- The centre of a replaceable side brush on a floor robot. Each robot has two, so 400,000 a year plus spares.
- It holds six nylon tufts, each a round bundle of 2.4 mm fixed by a wire staple. They must slope down to the floor and sweep a circle of 51.5 mm radius.
- Datum: brush axis, floor at z 0, in mm.
- Spindle above: 5.1 across with flats 3.7 apart, from z 4.9 up to a shoulder at z 12. Below z 4.9 it has sprung barbs 6.0 across, and it ends at z 2.4.
- Recess in the robot's underside: radius 13.7 or more, roof at z 12, edge at z 5.
- Torque 3 N mm at 180 rpm; pulled off by hand at 10 to 20 N.
- Stay at least 1.5 off the floor. Hair, grit and damp.

PP suits a part that is clicked on and off, gets wet and has staples driven into it. The hub is moulded as a cup of 12 mm radius, from z 2 to 9. Its rim stands 4 mm up inside the recess, so hair has to climb over it to reach the spindle.

The middle boss has a socket with flats, 0.10 to 0.16 mm larger all round than the spindle, which carries the torque. At z 4.9 the socket opens to 6.7 mm. The barbs spread there and hold the hub on that step.

Each tuft sits in a hole 2.4 mm across and 5 mm deep, in a 4 mm wide boss inside the cup. The holes start at z 4 and slope down 12°, which would bring the bristles below floor level at their tips, so they press lightly on it. Six sloping holes would need six slides in the mould, so they are drilled after moulding.

CAD program (CadQuery, mm):

```python
"""Brush hub."""

import math
import cadquery as cq

DRAFT = 1
FINE_DRAFT = 0.6
THIN = 1.5
TUFTS = 6
TUFT_ROOT, TUFT_Z, TUFT_RAKE, TUFT_DEEP = 2.4, 4, 12, 5
BRUSH_HUB_R = 12
BRUSH_LOW = 2
BRUSH_RIM = 9
DOME_TOP = 12
SPINDLE, DRIVE_D, DRIVE_FLATS, BARB_Z = 6, 5.1, 3.7, 4.9


def slope(degrees):
    return math.tan(math.radians(degrees))


def turned(*points):
    """An outline of (r, z), revolved about Z."""
    return cq.Workplane("XZ").polyline(points).close().revolve(360, (0, 0), (0, 1))


def peg(d, z0, z1, angle=DRAFT):
    """A round boss or hole, d across at z0, that narrows toward z1."""
    return turned((0, z0), (d / 2, z0), (d / 2 - abs(z1 - z0) * slope(angle), z1), (0, z1))


def brush_hub_blank():
    low, rim, top = BRUSH_LOW, BRUSH_RIM, DOME_TOP - 0.9
    socket = (
        cq.Workplane("XY", origin=(0, 0, top))
        .rect(SPINDLE + 1, DRIVE_FLATS + 0.32)
        .extrude(BARB_Z - top, taper=FINE_DRAFT)
        .intersect(peg(DRIVE_D + 0.32, top, BARB_Z, FINE_DRAFT))
    )
    hub = turned((0, low), (BRUSH_HUB_R - 1.3, low), (BRUSH_HUB_R - 0.1, low + 0.5), (BRUSH_HUB_R + 0.05, rim), (BRUSH_HUB_R - 1.4, rim), (BRUSH_HUB_R - 1.6, low + THIN), (4.8, low + THIN),
                 (4.6, BARB_Z + 2), (4.1, top), (0, top))
    # bosses for the tufts
    boss = (
        cq.Workplane("XY", origin=(0, 0, low + 1))
        .center((4 + BRUSH_HUB_R - 1) / 2, 0)
        .rect(BRUSH_HUB_R - 1 - 4, 4)
        .extrude(TUFT_Z + 3.3 - (low + 1), taper=DRAFT)
    )
    for k in range(TUFTS):
        hub = hub.union(boss.rotate((0, 0, 0), (0, 0, 1), 360 * k / TUFTS))
    return hub.cut(peg(SPINDLE + 0.8, low, BARB_Z)).cut(socket)


hub = brush_hub_blank()

rake = math.radians(TUFT_RAKE)
tuft = (
    cq.Workplane(cq.Plane(origin=(BRUSH_HUB_R, 0, TUFT_Z), xDir=(0, 1, 0), normal=(math.cos(rake), 0, -math.sin(rake))))
    .circle(TUFT_ROOT / 2)
    .extrude(TUFT_DEEP, both=True)
)
for k in range(TUFTS):
    hub = hub.cut(tuft.rotate((0, 0, 0), (0, 0, 1), 360 * k / TUFTS))

result = hub
```
